The electrical units of an X-ray positioner, about 4 kg, need a mounting in the bay behind its column. Heights are from the floor, x from the middle, depth from the column core's rear face. Four 10 mm posts on the core take M5 screws at x ±80, heights 84 and 345; leads need 24 mm at x 0, 345. Units take M4 pairs at x −58 (101.5, 318.5), 51 (113, 317), −84 (378, 502), −14 (372.5, 431.5 and 446.5, 505.5), 107 (128, 212 and 228, 322). A circuit board stands on M3 posts at x 25 and 115, heights 380 and 500. M5 earth studs go at (−20, 84), (−34, 345), (110, 104), (−60, 525). The bay's cover, its inside 143.5 deep and 327 wide, is held by M4 at x ±105, 532; its lid, underside at 550, by M4 at x ±90, 80 deep. 200 are built yearly.

Three things need holding: the units, the top of the cover and the lid. One sheet bent twice does all of it. The main panel stands on the posts, a shelf at 550 mm runs back under the lid, and a 32 mm lip turns down behind the cover.

I choose 1.9 mm galvanised steel. It needs no paint, so the four earth studs meet bare metal. The two bends have an inside radius of 2 mm.

An M4 thread would get fewer than three turns in this sheet, so units, cover and lid get rivet nuts in 6.1 mm holes, which also work where no hand reaches behind. The board's posts are pressed into 4.2 mm holes. The plate is 256 mm wide, which covers the outermost units and leaves 35 mm at each side for cables.

CAD program (CadQuery, mm):

```python
"""Gear plate. x runs from the middle and z up from the floor; the core's rear face lies at y = 400, so y is the depth plus 400."""

import cadquery as cq

SKIN = 1.52
GAUGE = 1.9
BAY_BACK, BAY_TOP = 545, 550
CORE_Y = (240, 400)
GEAR_Y, GEAR_HALF = CORE_Y[1] + 10, 128  # the plate that carries the electrics
GEAR_SCREWS = [(x, z) for x in (-80, 80) for z in (84, 345)]
BAY_SCREWS_TOP = [(-105, 532), (105, 532)]
LID_SCREWS = [(-90, 480), (90, 480)]
UNITS = {"Drive supply": (-58, 210, 140, 203, 41), "Logic supply": (51, 215, 62, 190, 31), "Servo drive": (-84, 440, 76, 110, 34), "Contactor-1": (-14, 402, 45, 45, 62),
         "Contactor-2": (-14, 476, 45, 45, 62), "Brake resistor": (107, 170, 40, 70, 25), "Arm breaker": (107, 275, 36, 80, 68)}  # x, z, width, height, depth
SAFETY_BOARD_AT = (70, 440)
SAFETY_BOARD_HOLES = [(x, y) for x in (-45, 45) for y in (-60, 60)]
LEAD_HOLE_Z = 345
EARTH_STUDS = [(-20, 84), (-34, LEAD_HOLE_Z), (110, 104), (-60, 525)]  # on the gear plate: x, z
RIVET_NUT = (6.1, 9)  # M4 with a reduced head: hole, length as set
CLEAR = {3: 3.4, 4: 4.5, 5: 5.5, 6: 6.6, 8: 9, 10: 11, 12: 13.5}
LEAD_IN = RIVET_NUT[0] + 2 * 0.45


def zx(points):
    """Points (x, z) in the local order of the ZX plane, which looks along +y."""
    return [(z, x) for x, z in points]


GEAR_FACE = GEAR_Y + GAUGE
LIP_Y = BAY_BACK - SKIN
UNIT_SCREWS = [(x, z + side * (height / 2 + 7)) for x, z, _, height, _ in UNITS.values() for side in (-1, 1)]
SAFETY_BOARD_POSTS = [(SAFETY_BOARD_AT[0] + x, SAFETY_BOARD_AT[1] + y) for x, y in SAFETY_BOARD_HOLES]

# the bent sheet: gear plate, top and rear lip
plate = (
    cq.Workplane("YZ", origin=(-GEAR_HALF, 0, 0))
    .polyline([
        (LIP_Y, BAY_TOP - 32),
        (LIP_Y, BAY_TOP),
        (GEAR_Y, BAY_TOP),
        (GEAR_Y, 70),
        (GEAR_FACE, 70),
        (GEAR_FACE, BAY_TOP - GAUGE),
        (LIP_Y - GAUGE, BAY_TOP - GAUGE),
        (LIP_Y - GAUGE, BAY_TOP - 32),
    ])
    .close()
    .extrude(2 * GEAR_HALF)
)
plate = plate.edges("|X and >>Z[-2]").fillet(2)
plate = plate.edges("|X and >Z").fillet(2 + GAUGE)

# holes in the gear plate
plate = (
    plate.copyWorkplane(cq.Workplane("ZX", origin=(0, GEAR_FACE, 0)))
    .pushPoints(zx(GEAR_SCREWS)).hole(CLEAR[5], GAUGE)
    .pushPoints(zx(UNIT_SCREWS)).cskHole(RIVET_NUT[0], LEAD_IN, 90, GAUGE)
    .pushPoints(zx(SAFETY_BOARD_POSTS)).hole(4.2, GAUGE)
    .pushPoints(zx(EARTH_STUDS)).hole(5, GAUGE)
    .pushPoints(zx([(0, LEAD_HOLE_Z)])).hole(24, GAUGE)
)

# rivet nuts in the lip and the top
plate = (
    plate.copyWorkplane(cq.Workplane("ZX", origin=(0, LIP_Y, 0)))
    .pushPoints(zx(BAY_SCREWS_TOP)).cskHole(RIVET_NUT[0], LEAD_IN, 90, GAUGE)
    .copyWorkplane(cq.Workplane("XY", origin=(0, 0, BAY_TOP)))
    .pushPoints(LID_SCREWS).cskHole(RIVET_NUT[0], LEAD_IN, 90, GAUGE)
)

result = plate
```
